Outer skin for the right side of a restaurant robot: a foot below, a leaning upright above. Datum: floor midway between the wheels, x forward, y left, z up.

Its rim meets neighbouring shells at y −226, along corners (x, z): (−203, 22), (182, 22), (219, 300), (−35, 1120), (−243, 1172), (−88, 368), (−217, 262), (−212, 130), all rounded. On the upright, an inner cover's rim lies 0.3 mm inside this one. Its front edge has a gate stub, 8 mm wide, at z 720, which needs room, and is relieved at z 600 for this panel's own gate.

Two aluminium posts fill the upright out to y −242. Screws come from inside through their pads, whose faces are at y −229 behind 12 mm openings: z 450 at x −15.5 and 74.5, z 790 at x −100.5 and −10.5, z 1010 at x −155.5 and −65.5. A sliding bracket, face y −232, takes two more at x ±128, z 120.

A laser scanner looks sideways at z 158 ahead of x 125; leave z 150 to 169 open there. Stay within y −290.

Guests see and touch it; it gets wiped daily. Make 2,000 a year.

This is a visible skin 1.14 m tall, with eight fixings that must not show outside. Injection-moulded ABS gives gloss and lets bosses and ribs grow from the back; a thermoformed sheet would need them bonded on.

The wall is 3.5 mm, for the long flow. The panel stands 40 mm out from its rim at the foot, and a flatter face on the upright runs out into that foot along a slanting crease.

Six bosses, 8.4 mm at the tip, pass through the posts' 12 mm openings and land on the pads. Two more meet the bracket. All are cored 3.5 mm for 4.2 mm tapping screws.

Eight level ribs stiffen the skin. They stop at y −244 or further out, clear of the posts. Each is 1.5 mm thick at its edge and about 1.7 mm at its root, half of the wall, to limit sink marks.

The bosses are not so lean. Their own walls reach 2.9 to 3.1 mm at the root, over 80% of the skin, where about 60% is the usual limit; on a plain back, all eight would be likely to show as sink marks in the gloss. So a ring 1 mm deep, and 2 mm wide at its floor, is sunk into the back of the skin round each boss, and each core runs 1 mm into the skin, which leaves 2.5 mm there. The largest ball that fits into a boss's root then measures about 3.6 mm, where it would be 4.3 mm without ring and deeper core; the skin around is 3.5 mm, so the root sets almost together with it.

A walled notch from x 122 to the front edge, z 149 to 170, lets the scanner's beam out sideways. The front rim is cut back 0.6 mm at z 720, to clear the inner cover's gate stub; this panel's own gate belongs on the same rim at z 600.

The model, in CadQuery:

```python
"""Right side panel."""

import math
import cadquery as cq

WALL = 3
SMALL_R = WALL / 3
ROOT_R = WALL / 4
RIM_Y = 226
PANEL_RIM = [(-203, 22, 50), (182, 22, 50), (219, 300, 250), (-35, 1120, 75), (-243, 1172, 28), (-88, 368, 110), (-217, 262, 90), (-212, 130, 400)]
PANEL_FACE = [(-142, 44, 35), (132, 44, 35), (156, 300, 200), (-80, 1096, 45), (-207, 1130, 14), (-58, 350, 130), (-156, 252, 70), (-152, 130, 400)]
PANEL_RINGS = [(0, 0, 22), (0.14, 0.36, 35), (0.38, 0.66, 54), (0.68, 0.87, 68), (1, 1, 80)]  # share of the way from rim to face, share of the depth, slope
PANEL_DEPTH, PANEL_TAPER = 40, 0.008  # at the floor; lost with each mm of height
PANEL_WALL = 3.5  # thicker than the other shells, for its long flow
COVER_GATE_Z = 720
GATE_W = 8
GATE_RELIEF = 0.6
FACET = [(270, 365), (256, 440), (252, 1250)]  # (y, z) of the upright's flat, which runs out into the foot
FACET_SLANT = 0.25  # the crease falls toward the front
GROOVE_X, GROOVE_LOW, GROOVE_HIGH = 122, 148, 176  # back, floor and ceiling of the lidar's groove in the front shells; the notch here is its narrower end
TRAY_LOW = 360
POST_Y = 222
POST_PAD = 7
POST_PITCH = 90
PANEL_BOSS = 8.4
RING_D, RING_DEPTH = 13, 1  # a ring is sunk into the skin's back round each boss, against sink marks: diameter of its floor, and depth
POST_X = 52
POST_LEAN = 0.25
COVER_SCREW_Z = (450, 790, 1010)
PANEL_FOOT_X = 128
PANEL_FOOT_Y = 232
PANEL_FOOT_Z = 120


def outline(plane, corners, inset=0.0):
    """Wire: a polygon with round corners (u, v, radius), given anticlockwise and moved to its left by inset."""
    spots = [cq.Vector(u, v, 0) for u, v, _ in corners]
    sketch = cq.Workplane(plane)
    for k, spot in enumerate(spots):
        a, b = (spot - spots[k - 1]).normalized(), (spots[(k + 1) % len(spots)] - spot).normalized()
        turn = math.atan2(a.cross(b).z, a.dot(b))
        left = cq.Vector(0, 0, 1).cross(a + b).normalized()
        spot = spot + left * (inset / math.cos(turn / 2))
        r = max(corners[k][2] - math.copysign(1, turn) * inset, 0.5)
        run = r * abs(math.tan(turn / 2))
        start, end = spot - a * run, spot + b * run
        middle = spot + left * math.copysign(r / math.cos(turn / 2) - r, turn)
        sketch = sketch.lineTo(start.x, start.y) if k else sketch.moveTo(start.x, start.y)
        sketch = sketch.threePointArc(middle, end)
    return sketch.close().val()


def blend(first, second, share):
    return [tuple(a + (b - a) * share for a, b in zip(p, q)) for p, q in zip(first, second)]


def boss(place, d, length, draft):
    """A round boss of diameter d, which widens by its draft along y."""
    far = d / 2 + length * math.tan(math.radians(draft))
    return cq.Solid.makeCone(d / 2, far, length, cq.Vector(*place), cq.Vector(0, 1, 0))


def ribs(y, levels, height, tip=1.5):
    """Ribs across the panel whose free edges lie at y; they thicken by 0.75 degrees a side along y."""
    root = tip / 2 + height * math.tan(math.radians(0.75))
    sketch = cq.Workplane("YZ", origin=(-240, y, 0))
    for z in levels:
        sketch = sketch.polyline([(0, z - tip / 2), (height, z - root), (height, z + root), (0, z + tip / 2)]).close()
    return sketch.extrude(480)


def inside_corners(shell, where):
    """The sharp inside edges of a piece whose middles lie where asked."""
    solid = shell.solids().val()
    corners = []
    for edge in solid.Edges():
        middle = edge.positionAt(0.5)
        if not where(middle):
            continue
        sides = [face.normalAt(middle) for face in edge.ancestors(solid, "Face").Faces()]
        sharp = sides[0].cross(sides[-1]).Length > 0.5
        # beside an inside edge, across the bisector of its faces, there is material
        if sharp and solid.isInside(middle + (sides[0] - sides[-1]) * 0.05):
            corners.append(edge)
    return corners


def round_about(places, near, far):
    """Asks whether a point lies between two distances from the axis along y through one of the places."""
    return lambda p: any(near < math.hypot(p.x - x, p.z - z) < far for x, _, z in places)


def post_x(z, which=0):
    """x at height z of the front post (1), the rear post (-1), or midway between them."""
    return POST_X - POST_LEAN * (z - TRAY_LOW) + which * POST_PITCH / 2


def panel_body(wall=0.0):
    rings = []
    for share, depth, slope in PANEL_RINGS:
        y = RIM_Y + depth * PANEL_DEPTH - wall * math.sin(math.radians(slope))
        plane = cq.Plane(origin=(0, y, 0), xDir=(1, 0, 0), normal=(0, -1, -depth * PANEL_TAPER))
        rings.append(outline(plane, blend(PANEL_RIM, PANEL_FACE, share), wall * math.cos(math.radians(slope))))
    body = cq.Workplane(obj=cq.Solid.makeLoft(rings))

    facet = [(y - wall, z + 300 * FACET_SLANT) for y, z in (*FACET, (FACET[0][0], FACET[-1][1]))]
    profile = cq.Workplane("YZ", origin=(-300, 0, 0)).polyline(facet).close().val()
    body = body.cut(cq.Solid.extrudeLinear(profile, [], cq.Vector(1, 0, -FACET_SLANT) * 600))

    # end of the lidar's groove
    low, high = GROOVE_LOW + 1, GROOVE_HIGH - 6
    groove = [(GROOVE_X, low, 7), (260, low, 7), (260, high, 7), (GROOVE_X, high, 7)]
    near = outline(cq.Plane.named("XZ", (0, RIM_Y - 4, 0)), groove, -wall)
    far = outline(cq.Plane.named("XZ", (0, RIM_Y - 4 + 46, 0)), groove, -wall - 46 * math.tan(math.radians(1.5)))
    return body.cut(cq.Solid.makeLoft([near, far], True))


def facet_y(z):
    (y0, z0), (y1, z1) = FACET[1:]
    return y0 + (y1 - y0) * (z - z0) / (z1 - z0)


def front_rim_x(z):
    (x0, z0, _), (x1, z1, _) = PANEL_RIM[2:4]
    return x0 + (x1 - x0) * (z - z0) / (z1 - z0)


def gate_relief(rim, way, z):
    """A shallow notch across the front rim at height z, sunk along y in the given way."""
    floor, half = rim + way * GATE_RELIEF, GATE_W / 2 + 3
    corners = [(floor, z - half), (floor, z + half), (floor - way, z + half + 1), (floor - way, z - half - 1)]
    return cq.Workplane("YZ", origin=(front_rim_x(z) - 9, 0, 0)).polyline(corners).close().extrude(14)


def make_left_side_panel():
    panel = panel_body().cut(panel_body(PANEL_WALL))
    flats = panel.faces("%PLANE").filter(
        lambda f: f.normalAt().y < 0 and f.Center().y > RIM_Y + PANEL_WALL and f.Center().z > FACET[0][1]
    )
    panel = flats.edges("%BSPLINE").fillet(PANEL_WALL / 2)  # behind the border of the upright's flat
    panel = panel.newObject(inside_corners(panel, lambda p: GROOVE_LOW - 10 < p.z < GROOVE_HIGH + 10)).fillet(SMALL_R)
    panel = panel.cut(gate_relief(RIM_Y, 1, COVER_GATE_Z))

    # the ribs end 1.5 mm under the outer face
    bars = ribs(244, (480, 600, 720, 850, 960), 22).union(ribs(252, (95, 215, 320), 14))
    panel = panel.union(bars.intersect(panel_body(WALL / 2)))

    upper = [(post_x(z, k), POST_Y + POST_PAD, z) for z in COVER_SCREW_Z for k in (-1, 1)]
    lower = [(x, PANEL_FOOT_Y, PANEL_FOOT_Z) for x in (-PANEL_FOOT_X, PANEL_FOOT_X)]
    walls = [facet_y(z + FACET_SLANT * x) for x, _, z in upper] + [RIM_Y + PANEL_DEPTH - PANEL_TAPER * z for _, _, z in lower]
    for place, y in zip(upper + lower, walls):
        floor = y - PANEL_WALL + RING_DEPTH  # of ring and core
        ring = (place[0], floor - 2 * RING_DEPTH, place[2])
        panel = (
            panel.cut(boss(ring, RING_D + 4 * RING_DEPTH, 2 * RING_DEPTH, -45))  # the ring's outer side slopes; the boss fills its middle
            .union(boss(place, PANEL_BOSS, floor - place[1] + 1, 0.6))
            .cut(boss(place, 3.5, floor - place[1], -0.6))  # 3.5 takes a 4.2 tapping screw
        )
    return panel.newObject(inside_corners(panel, round_about(upper + lower, 3, 6))).fillet(ROOT_R)


def make_right_side_panel():
    return make_left_side_panel().mirror("XZ")


result = make_right_side_panel()
```
